Each jaw of a robot gripper carries a finger that reaches out of a closed sheet guard. Left and right should be the same part.

Datum: centre of the carrier's outer edge face; x along the face, y up.

- Carrier face: 96 x 9 mm, with M4 threads at x = -34, 0 and 34, y = 0. Screw heads mustn't stand out.
- Guard floor: 1.5 mm sheet between y = -8.5 and -10, x = ±49.5. The guard's side walls have their inner faces at x = ±55 and end at y = -7. The finger slides at right angles to its own face, through the two 5.5 mm slots left between.
- A rubber pad, 90 x 26 mm, is glued on at x = 0, y = -31.5.
- Worst force: 275 N, square to the pad, anywhere on it.
- Below the guard there is free room.
- Above the carrier sit two carriages, with their undersides at y = 4.5, from x = ±20.5 to ±47.5. They stand 0.35 mm out past the carrier's edge face, over the finger.
- 120 a year.

The guard's floor has to pass through the finger, so the finger is a flat plate with a window. The window is 100.2 mm wide and 8 mm high and clears the floor by 1 mm above and 5.5 mm below. Two necks, 4.3 mm wide, run in the slots with 0.6 mm on each side.

Those necks decide the thickness. With 275 N at a lower corner of the pad the lever is 37 mm, and one neck takes about 93 % of the force. At 8 mm thick it sees 9.5 N m / 46 mm³ = 206 MPa, still under the yield of 6061-T6, about 275 MPa. Aluminium also keeps weight off the arm.

The outline is laser cut from 8 mm plate and anodised. It reaches down to y = -46.5, which gives the pad a full seat. Below the guard, a tail runs on to x = -115.

The three screw holes are countersunk on both faces. The plate can so be turned over, and one part serves either jaw with its screws flush.

The top edge lies at y = 4, which leaves 0.5 mm under the carriages. Level with the carrier's top, at y = 4.5, it would have no gap, and a finger that sits a little high would keep the carrier from seating on them. The countersinks, 8.96 mm wide, nick the edge by about 0.5 mm, and the heads still sit flush.

The model, in build123d:

```python
"""Jaw finger. A flat plate; x runs along it, y = 0 is its row of screws."""

from types import SimpleNamespace as Sizes
from build123d import *

CLEAR = {3: 3.4, 4: 4.5, 5: 5.5, 6: 6.6, 8: 9, 10: 11}
SUNK_HEAD = 2.24  # head of an ISO 10642 screw, in diameters
GRIPPER_PLATE = (110, 150, 10)
GUIDE = Sizes(x=34, w=12, h=8, pitch=25, holes=6, top=13, gap=3, block=(27, 34.7), screws=(20, 15))  # miniature rail 12
JAW = Sizes(y=42.5, l=96, w=34, t=9, pad=1, screw_xs=(-34, 0, 34), tap=10)
GUARD = Sizes(t=1.5, end=84, floor=-26, slot=5.5, play=0.6, seam=0.5, screw_ys=(12, 45))
FINGER = Sizes(x=(-115, GRIPPER_PLATE[0] / 2 - GUARD.play), h=51, t=8, pad=(90, 26, 3), gap=0.5)  # h and gap count down from the carrier's top
FLIP = Rot(180, 0, 0)


def countersunk(m, deep, sink=0.0):
    top, r = SUNK_HEAD * m / 2 + sink, CLEAR[m] / 2
    add(turned((0, 0.5), (top + 0.5, 0.5), (r, r - top), (r, -deep), (0, -deep)), mode=Mode.SUBTRACT)


def half_section(*corners):
    """A section to revolve about z. A corner is (r, z), with a third size for a chamfer, or a negative one for a radius."""
    points = []
    for k, corner in enumerate(corners):
        here = Vector(corner[:2])
        if len(corner) > 2 and corner[2] > 0:
            points += [here + (Vector(corners[i % len(corners)][:2]) - here).normalized() * corner[2] for i in (k - 1, k + 1)]
        else:
            points.append(here)
    with BuildSketch(Plane.XZ) as section:
        Polygon(*points, align=None)
        for corner in corners:
            if len(corner) > 2 and corner[2] < 0:
                fillet(section.vertices().sort_by_distance(corner[:2])[0], -corner[2])
    return section.sketch


def turned(*corners):
    with BuildPart() as piece:
        revolve(half_section(*corners), Axis.Z)
    return piece.part


def finger_holes():
    """They are countersunk on both faces, so that one finger serves either jaw."""
    return [Pos(x, 0, 0) * face for face in (Pos(0, 0, FINGER.t), FLIP) for x in JAW.screw_xs]


f, (tail, neck), top = FINGER, FINGER.x, JAW.t / 2
floor = GUARD.floor + GUIDE.top + top
edge = top - f.gap  # the carriages stand out over it
corners = [((tail, top - f.h), 3), ((neck, top - f.h), 3), ((neck, edge), 2), ((-neck, edge), 2), ((-neck, floor), 1.5), ((tail, floor), 3)]
with BuildPart() as finger:
    with BuildSketch() as outline:
        Polygon(*[at for at, _ in corners], align=None)
        for at, radius in corners:
            fillet(outline.vertices().sort_by_distance(at)[0], radius)
        with Locations((0, floor + 1)):
            RectangleRounded(GRIPPER_PLATE[0] - 2 * (GUARD.slot - GUARD.play), f.t, 1.5, align=(Align.CENTER, Align.MAX), mode=Mode.SUBTRACT)
    extrude(amount=f.t)
    with Locations(*finger_holes()):
        countersunk(4, f.t)

result = finger.part
```
